In a toy helicopter's gearbox, a fixed upright pin carries a double gear that spins at up to 11,000 rpm and loads it sideways with about 4 N when a rotor is blocked. Measured up from one datum, this load centres on -3.8 mm at the lowest, the gear has a 1.1 mm bore from -5.75 to -0.75 mm and must be stopped 0.15 mm above its top; the frame offers a blind 1.57 mm hole from 1.8 to 4.8 mm, and the cap, fitted later, a blind 1.1 mm hole from -5.8 down to -7.45 mm. Between gear and frame two other gears pass, with their tips 1.08 mm from the pin's axis at the nearest, and 300,000 pins are needed a year.

The pin has two jobs, journal and stop, so it has two diameters. The lower 6.65 mm is 1 mm thick and runs in the gear's bore with 0.1 mm play. The upper 5.4 mm is 1.6 mm thick, and the step between them stops the gear. At 1.6 mm it still leaves 0.28 mm to the passing gear tips.

The thick end is 0.03 mm larger than the frame's hole and is pressed to its floor, which sets the step's height. The foot ends 0.2 mm above the floor of the cap's hole, so the cap can close, yet the pin cannot work its way out. Left plain, the thick end would be loose in a moulded hole only 0.03 mm oversize, free to drop 0.2 mm and take up all the gear's end play. So its top 2.5 mm has a straight knurl, rolled up to 1.65 mm, which is still 0.05 mm larger than such a hole and lies wholly inside it, clear of the passing gears.

The foot has 0.05 mm of room all round in the cap's hole, more than the load bends the pin, so the frame must hold it alone. With the load 3.2 mm below the step, the pin sees 4 × 3.2 = 12.8 N mm, or 130 MPa in the 1 mm section, within the 205 MPa at which even annealed stainless 304 yields. It is turned from 1.6 mm wire on a sliding-head lathe, which suits the number but cuts a third of the metal away. Heading won't do: the thick end would take 13.8 mm of 1 mm wire, far more than can be upset without buckling, and forcing 1.6 mm wire down to 1 mm would take off 61% of its section, too much for an open die. Both ends have 0.2 mm chamfers to find their holes.

The part in FreeCAD (millimetres):

```python
"""Compound pin. Drawn about its shoulder; it is shut in between frame and cap."""

import FreeCAD as App
import Part
from FreeCAD import Vector

COMPOUND_PINION_TOP = -0.75
END_PLAY = 0.15
PIN_D = 1
PIN_TOP = 4.8
COMPOUND_PIN_D = 1.6  # above its shoulder, which is the gear's upper thrust face
FOOTSTEP_Z = -7.45
COMPOUND_PIN_Z = COMPOUND_PINION_TOP + END_PLAY
COMPOUND_PIN_ENDS = (FOOTSTEP_Z + 0.2 - COMPOUND_PIN_Z, PIN_TOP - COMPOUND_PIN_Z)
PIN_POINT = 0.2
KNURL_D, KNURL_L = 1.65, 2.5  # straight knurl that grips the frame's hole
KNURL_GROOVES, GROOVE_W = 18, 0.12  # rolled in; the metal they displace raises the ridges

knurl_z = COMPOUND_PIN_ENDS[1] - KNURL_L
pin = Part.makeCylinder(COMPOUND_PIN_D / 2, knurl_z)
pin = pin.multiFuse([
    Part.makeCylinder(KNURL_D / 2, KNURL_L, Vector(0, 0, knurl_z)),
    Part.makeCylinder(PIN_D / 2, -COMPOUND_PIN_ENDS[0], Vector(0, 0, COMPOUND_PIN_ENDS[0])),
]).removeSplitter()
rims = [e for e in pin.Edges if min(abs(e.CenterOfMass.z - z) for z in COMPOUND_PIN_ENDS) < 1e-4]
pin = pin.makeChamfer(PIN_POINT, rims)

# grooves of the knurl
groove = Part.makeBox(GROOVE_W, GROOVE_W, KNURL_L, Vector(-GROOVE_W / 2, -GROOVE_W / 2, knurl_z))
groove.rotate(Vector(0, 0, 0), Vector(0, 0, 1), 45)
groove.translate(Vector(KNURL_D / 2, 0, 0))
grooves = [
    groove.rotated(Vector(0, 0, 0), Vector(0, 0, 1), i * 360 / KNURL_GROOVES)
    for i in range(KNURL_GROOVES)
]
pin = pin.cut(grooves)

result = pin
Part.show(result)
```
